The piston rod of a lift cylinder pushes a manipulator's arm through this part. About the middle of the joint, a ball eye 31 mm wide with a 25 mm bore sits in the centre, loose spacers of 25.1 mm bore fill the room on both sides, and two steel brackets, 6.35 mm thick with reamed 25 mm holes, have their inner faces 44.2 mm out. It carries up to 9.8 kN across its axis, must slide in from one side and come out again for service, should let parts fitted at its ends clamp on the brackets, and is made 60 times a year.

The load sits in the middle and the supports are far apart, so bending governs. Half of 9.8 kN on a 39.7 mm lever is 195 N m, and at 25 mm diameter that gives about 127 MPa. Case-hardened 16MnCr5 has ample strength for it, and its hard skin resists fretting in the eye and brackets.

The pin is ground to 24.98 mm, which slides through the reamed holes with 0.02 mm of play. It is 100.96 mm long, 0.2 mm less than the brackets measure over their outer faces, so washers at the ends seat on the brackets first.

Each end has an M10 thread 24 mm deep. With no head or shoulder, the pin goes in and out from one side. The threads are plugged during hardening so that they stay tough. Chamfers of 1 mm help it find each hole.

The model, in CadQuery:

```python
"""Rod pin."""

import cadquery as cq

T4 = 3.42
T6 = 6.35
PITCH = {4: 0.7, 5: 0.8, 6: 1, 8: 1.25, 10: 1.5, 12: 1.75, 16: 2}  # metric coarse
THREAD_DEPTH = {4: 9, 5: 12, 6: 14, 8: 16, 10: 24}  # of blind holes
PIN_D = 25
PIN_PLAY = 0.02
PIN_SHORT = 0.2
UPPER_W = 108
BRACKET_GAP = UPPER_W - 2 * T4 - 2 * T6


def tap(body, face, diameter, depth=None, pitch=None):
    """Blind threads, drilled three pitches deeper."""
    depth, pitch = depth or THREAD_DEPTH[diameter], pitch or PITCH[diameter]
    body = body.faces(face).workplane(origin=(0, 0, 0)).hole(diameter, depth)
    return body.faces(face).workplane(origin=(0, 0, 0)).hole(round(diameter - pitch, 1), depth + 3 * pitch)


length = BRACKET_GAP + 2 * T6

half = (length - PIN_SHORT) / 2
part = (
    cq.Workplane("XY")
    .circle((PIN_D - PIN_PLAY) / 2)
    .extrude(half, both=True)
    .faces("<Z or >Z")
    .edges()
    .chamfer(1)
)
for face in (">Z", "<Z"):
    part = tap(part, face, 10)

result = part
```
